Two upright plates carry a robot's arms, between a deck and a top plate 172 mm above it. When one arm works, the pair would sway sideways and shake the other arm. This part has to stop that.

- A stretched arm brings about 120 N m, or 700 N sideways at the top plate. The top may move 0.1 mm.
- The upright plates leave 99 mm between them at this place.
- The deck has holes for M6 screws 36 mm either side of the middle, and 6.05 mm dowel holes 20 mm either side.
- The top plate has countersunk holes for M4 at the middle and 18 mm either side.
- All these holes lie in one line across the torso.
- A camera lead crosses at the middle, 29 mm above the deck; its plug, 20 mm across, must pass.
- Annual need: 120.

A flat web standing in the plane of the sway is the stiffest thing that fits. I mill it from 6061 aluminium, 92 mm wide and 12 mm thick, which leaves about 3.5 mm to the upright plates on each side.

Its second moment is 12 x 92³ / 12 = 779,000 mm⁴. As a cantilever 172 mm tall, it bends 0.02 mm under 700 N, and shear adds under 0.01 mm, well inside the 0.1 mm.

The thickness comes from the edges: an M6 thread in 12 mm leaves 3 mm on each side. Two M6 threads and two reamed dowel holes go into the lower edge, so that the dowels take the side force and not the screws. Three M4 threads go into the upper edge.

A 24 mm hole passes the camera's plug. It lies on the centre line, where bending stress is lowest.

CAD program (build123d, mm):

```python
"""Shoulder web. It braces the top plate on the deck, so that the shoulder plates don't sway sideways under the arms.
Heights count from the robot's counter: the deck's top lies at z = 371."""

import math
from types import SimpleNamespace as Sizes
from build123d import *

SHOULDER = (226, 473)  # a point on the axis of J1, the arm's first joint: out from the torso's middle, above the counter
SHELL = 3
SEAM_GAP = 2
SEAM_HIGH = 375
DECK_Z = SEAM_HIGH - SEAM_GAP / 2 - SHELL  # the top of the deck; the flange of the torso's lower shell lies on it, just under the seam
SHOULDER_PLATE = (136, 15, 70)  # width, thickness, height above J1
WEB, WEB_Y = (92, 12), -3  # the web between the shoulder plates: width, thickness; its middle
CAMERA_LEAD_Z, CAMERA_LEAD_WAY = 400, 24  # the camera's lead, and the hole for its plug in the web
TOP_T = 4
SHELF_Z = SHOULDER[1] + SHOULDER_PLATE[2] + TOP_T


def chamfered(points):
    """The corners of an outline, with two in the place of each whose third number is negative."""
    out = []
    for before, p, after in zip(points[-1:] + points[:-1], points, points[1:] + points[:1]):
        cut = -p[2] if len(p) > 2 and p[2] < 0 else 0
        out += [tuple(p[i] + (q[i] - p[i]) * cut / math.dist(p[:2], q[:2]) for i in (0, 1)) for q in (before, after)] if cut else [p]
    return out


def profile(points, plane=Plane.XY):
    """A closed outline; a third number rounds that corner, or chamfers it if it is negative."""
    points = chamfered(points)
    face = Face(Wire.make_polygon([(p[0], p[1], 0) for p in points]))
    for p in points:
        if len(p) > 2:
            face = face.fillet_2d(p[2], [min(face.vertices(), key=lambda v: math.hypot(v.X - p[0], v.Y - p[1]))])
    return face.moved(plane.location)


def half_section(points):
    """The sketch of a round piece: (radius, z)."""
    return profile(points, Plane.XZ)


def place(origin, z, x=None):
    return Plane(origin, x_dir=x, z_dir=z).location


CLEARANCE = {2: 2.4, 3: 3.4, 4: 4.5, 5: 5.5, 6: 6.6}
PITCH = {2: 0.4, 3: 0.5, 4: 0.7, 5: 0.8, 6: 1, 8: 1, 10: 1.5, 12: 1, 14: 1, 22: 1.5}
HEAD = {2: 3.8, 3: 5.5, 4: 7, 5: 8.5, 6: 10}
DOWN = (0, 0, -1)


def holes(kind, d, spots, depth, along=DOWN, through=True, sink=0, head=None):
    """Like holes. kind: plain, reamed, tapped, or clear for a screw of size d. sink: the depth of a counterbore for the head, or negative for a countersink."""
    return [Sizes(kind=kind, d=CLEARANCE[d] if kind == "clear" else d, screw=d, at=tuple(at), along=tuple(along), depth=depth, through=through, sink=sink,
                  head=sink > 0 and (head or HEAD[d] + 0.5)) for at in spots]


def on(z, spots):
    return [(*p, z) for p in spots]


def cutters(hole_list):
    """The solids that the holes take away. A blind thread is drilled three pitches deeper."""
    out = []
    for h in hole_list:
        r, lead = h.d / 2, 1 if h.through else 0.5
        top = [(h.head / 2, -lead), (h.head / 2, h.sink), (r, h.sink)] if h.sink > 0 else [(r, -lead)]
        if h.sink < 0:
            top = [(1.12 * h.screw + lead, -lead), (r, 1.12 * h.screw - r)]
        end = [(r, h.depth + 0.3 * h.through), (0, h.depth + (0.3 if h.through else 0.6 * r))]
        if h.kind == "tapped" and not h.through:
            core, deep = r - PITCH[h.d] / 2, h.depth + 3 * PITCH[h.d]
            end = [(r, h.depth), (core, h.depth), (core, deep), (0, deep + 0.6 * core)]
        out.append(Solid.revolve(half_section([(0, -lead), *top, *end]), 360, Axis.Z).moved(place(h.at, h.along)))
    return out


WEB_LOW_SCREWS, WEB_HIGH_SCREWS, WEB_DOWELS = ([(x, WEB_Y) for x in row] for row in ((-36, 36), (-18, 0, 18), (-20, 20)))


def shoulder_web_holes():
    return [*holes("tapped", 6, on(DECK_Z, WEB_LOW_SCREWS), 14, (0, 0, 1), False), *holes("reamed", 5.98, on(DECK_Z, WEB_DOWELS), 10, (0, 0, 1), False),
            *holes("tapped", 4, on(SHELF_Z - TOP_T, WEB_HIGH_SCREWS), 10, through=False)]


drilled = True

width, t = WEB
with BuildPart() as web:
    with BuildSketch(Plane.XZ.offset(-WEB_Y - t / 2)):
        with Locations((0, DECK_Z)):
            RectangleRounded(width, SHELF_Z - TOP_T - DECK_Z, 3, align=(Align.CENTER, Align.MIN))
        with Locations((0, CAMERA_LEAD_Z)):
            Circle(CAMERA_LEAD_WAY / 2, mode=Mode.SUBTRACT)
    extrude(amount=t)
    if drilled:
        add(cutters(shoulder_web_holes()), mode=Mode.SUBTRACT)

result = web.part
```
